- The part sits between a piezo stack and the adjustment screw that it pushes against.
- Stack side: a flat ceramic end, 5 x 5 mm, which is the datum. The part is glued to it. Ceramic must see an even push, and neither bending nor pull.
- Screw side: a hardened steel ball of 1 mm radius, on the stack's axis. The screw can move it 0.3 mm either way.
- The metal that holds the screw begins 2.5 mm from the datum and must not be touched.
- The ball has to centre the stack's free end, and must be able to lift away.
- Force: 150 to 240 N along the axis, always pushing, with strokes of some 40 µm.
- Dry air at 15 to 25 °C, no lubricant.
- Quantity: 600 a year.

A 2 mm ball pressed on a flat with 240 N would reach about 8,000 MPa and dent any steel. In a 90° cone it touches along a circle of 0.71 mm radius, 4.4 mm round. The load across that line is 240/sin 45°/4.44 = 76 N/mm, which gives 0.418 x √(76 x 200,000/1) ≈ 1,600 MPa. That is still too much for soft steel, so the cap is 420 stainless, turned from bar and hardened.

The cone also centres the stack end, passes little bending and lets the ball lift out. Its mouth is 1.8 mm across, wider than the contact circle, so the ball does not ride on the edge.

The cap is 5 mm across, to match the stack, and 2 mm thick. This leaves 1.1 mm of steel behind the cone's tip and 0.5 mm to the metal beyond, or 0.2 mm at the end of the adjustment. The stack face is ground after hardening, so that it beds evenly on the ceramic.

CAD program (CadQuery, mm):

```python
"""End cap."""

import cadquery as cq

STACK_W = 5
CAP_T, CAP_CONE = 2, 0.9  # thickness, and depth of the 90° cone that takes the ball of the adjustment screw

result = (
    cq.Workplane("XZ")
    .polyline([(0, 0), (STACK_W / 2, 0), (STACK_W / 2, CAP_T), (CAP_CONE, CAP_T), (0, CAP_T - CAP_CONE)])
    .close()
    .revolve(360, (0, 0, 0), (0, 1, 0))
)
```
